Shaft for a 60 mm servo motor: 3,000 rpm, 2.23 N m peak, 3,000 a year. Measure z from the motor's mounting face, rearward positive.

- Output end: plain 14 h6, reaching 30 mm before the face, M5 thread in its end.
- Front bearing: bore 15, z 1.5 to 10.5, fixed to the shaft both ways.
- Rotor stack: z 18.8 to 43.8, bore 15.03, with a tab 2.9 wide reaching in to 6.6 from the axis. A plate 2.5 thick, bore 14.95, is pressed on at each end. All this goes on from the rear.
- Rear bearing: bore 10, z 49.5 to 57.5, pushed forward by a 32 N spring.
- Encoder magnet holder: bore 6, from z 58, with room for the shaft up to 61.7.

The rotor has 0.5 mm of air around it, so all seats must be true to each other.

Torque hardly loads this shaft: 2.23 N m on 14 mm gives 4 MPa. The neighbours set the diameters, and plain C45 is strong enough. It is turned from both ends, then ground on every seat between centres, as the seats on both sides of the collar must be true to each other. For this the rear stub has a 60 degree centre hole, 1.6 drilled and 3.35 wide at its mouth, which leaves 0.9 of wall there, inside the broken edge. The thread's countersink is the other centre, 60 degrees and 8 wide: one of 90 degrees would carry the centre only on the thread's first turn. Behind it 7.4 of full thread is left, one and a half diameters.

A 19 mm collar from z 10.5 to 16.3 is the stop for both sides. The front bearing seats against it from the front and is kept by a circlip in a 14.3 mm groove. The first plate and the stack seat against it from the rear.

Behind the collar the diameters only fall, 15, 13, 10 and 6, so each piece slides over the seats behind its own. Journals are 0.01 over the bearing bores, for a light press.

The stack's tab runs in a groove 3 wide and 1 deep. The 13 mm neck behind the stack is exactly as deep as the groove's floor, so the cutter runs out freely. The stub ends at z 61.4, 0.3 short of the holder's floor, so the holder seats on the shoulder at 58.

The part in CadQuery (millimetres):

```python
"""Rotor shaft."""

import math
import cadquery as cq

JOURNAL = 0.01  # a bearing's journal, k5, over its bore
SLIP = 0.03
BREAK, LEAD = 0.4, 0.5  # broken edge, lead-in chamfer
CLIP_PLAY = 0.1  # of a circlip in its groove, half to each side
PITCH = {3: 0.5, 4: 0.7, 5: 0.8}
DRILL_POINT = 140
CENTRE_ANGLE = 60  # of the centres that the shaft is ground between
FRONT_BEARING_BORE, FRONT_BEARING_WIDTH = 15, 9  # 6002
REAR_BEARING_BORE = 10  # 6000
FRONT_JOURNAL, REAR_JOURNAL = FRONT_BEARING_BORE + JOURNAL, REAR_BEARING_BORE + JOURNAL
CLIP_SEAT, CLIP_GROOVE, CLIP_THICK = FRONT_BEARING_BORE, 14.3, 1
END_SINK = 8  # the thread's countersink is the front centre
MOTOR_SHAFT_D, MOTOR_SHAFT_L = 14, 30  # the plain shaft that is made for clamp hubs
THREAD_D, THREAD_DEPTH, THREAD_DRILLED = 5, 10, 13.5
FRONT_BEARING_AT = 1.5
FRONT_BEARING_END = FRONT_BEARING_AT + FRONT_BEARING_WIDTH
RETAINER_T = 2
REAR_BEARING_AT = 49.5
INSULATOR_T = 2
END_TURN = 2.8
COIL_CLEAR = 1.5
STACK_AT = FRONT_BEARING_END + RETAINER_T + COIL_CLEAR + END_TURN + INSULATOR_T
TAB_W = 3
TAB_H = 1
PLATE_T = 2.5
ROTOR_SEAT_AT, ROTOR_COLLAR_D, ROTOR_SEAT_D, ROTOR_SEAT_END, ROTOR_NECK_D = -1, 19, 15, 47, 13
STUB_D, STUB_AT, STUB_END = 6, 58, 61.4
STUB_CENTRE_D, STUB_CENTRE_MOUTH, STUB_CENTRE_DEPTH = 1.6, 3.35, 3
ROTOR_OUTSIDE = [(MOTOR_SHAFT_D, -MOTOR_SHAFT_L, LEAD), (MOTOR_SHAFT_D, ROTOR_SEAT_AT - LEAD), (FRONT_JOURNAL, ROTOR_SEAT_AT), (FRONT_JOURNAL, FRONT_BEARING_END),
                 (ROTOR_COLLAR_D, FRONT_BEARING_END), (ROTOR_COLLAR_D, STACK_AT - PLATE_T), (ROTOR_SEAT_D, STACK_AT - PLATE_T), (ROTOR_SEAT_D, ROTOR_SEAT_END, LEAD),
                 (ROTOR_NECK_D, ROTOR_SEAT_END), (ROTOR_NECK_D, REAR_BEARING_AT), (REAR_JOURNAL, REAR_BEARING_AT), (REAR_JOURNAL, STUB_AT, BREAK),
                 (STUB_D - SLIP, STUB_AT), (STUB_D - SLIP, STUB_END, BREAK)]


def chamfered(corners):
    """The closed outline of (diameter, z[, chamfer]) corners as (radius, z) points."""
    points = [cq.Vector(c[0] / 2, c[1]) for c in corners]
    outline = []
    for k, corner in enumerate(corners):
        if len(corner) == 2:
            outline.append(points[k])
        else:
            outline += [points[k] + (other - points[k]).normalized() * corner[2] for other in (points[k - 1], points[(k + 1) % len(points)])]
    return [(p.x, p.y) for p in outline]


def turned(outline):
    """A closed outline of (radius, z) points, revolved about Z."""
    return cq.Workplane("XZ").polyline(outline).close().revolve(360, (0, 0, 0), (0, 1, 0))


def drilled_hole(d, depth):
    """A blind hole from z = 0 down, ending in the drill's point."""
    point = d / 2 / math.tan(math.radians(DRILL_POINT / 2))
    return turned([(0, 0), (0, -depth - point), (d / 2, -depth), (d / 2, 0)])


def centre_cone(d, mouth):
    """A countersink from z = 0 down, in which a centre bears."""
    depth = (mouth - d) / 2 / math.tan(math.radians(CENTRE_ANGLE / 2))
    return turned([(0, -depth), (d / 2, -depth), (mouth / 2, 0), (0, 0)])


shaft = turned(chamfered([*ROTOR_OUTSIDE, (0, STUB_END), (0, -MOTOR_SHAFT_L)]))

# the circlip stands before the front bearing's face
clip_groove = (
    cq.Workplane("XY", origin=(0, 0, FRONT_BEARING_AT + CLIP_PLAY / 2))
    .circle(CLIP_SEAT - CLIP_GROOVE / 2)
    .circle(CLIP_GROOVE / 2)
    .extrude(-CLIP_THICK - CLIP_PLAY)
)

slot = (
    cq.Workplane("YZ", origin=(ROTOR_SEAT_D / 2, 0, ROTOR_SEAT_END))
    .slot2D(2 * (ROTOR_SEAT_END - STACK_AT) + TAB_W, TAB_W, 90)
    .extrude(-TAB_H)
)

tapped_hole = (
    drilled_hole(THREAD_D - PITCH[THREAD_D], THREAD_DRILLED)
    .union(cq.Workplane("XY").circle(THREAD_D / 2).extrude(-THREAD_DEPTH))
    .union(centre_cone(THREAD_D, END_SINK))
    .rotate((0, 0, 0), (1, 0, 0), 180)
    .translate((0, 0, -MOTOR_SHAFT_L))
)

centre_hole = (
    drilled_hole(STUB_CENTRE_D, STUB_CENTRE_DEPTH)
    .union(centre_cone(STUB_CENTRE_D, STUB_CENTRE_MOUTH))
    .translate((0, 0, STUB_END))
)

result = shaft.cut(clip_groove).cut(slot).cut(tapped_hole).cut(centre_hole)
```
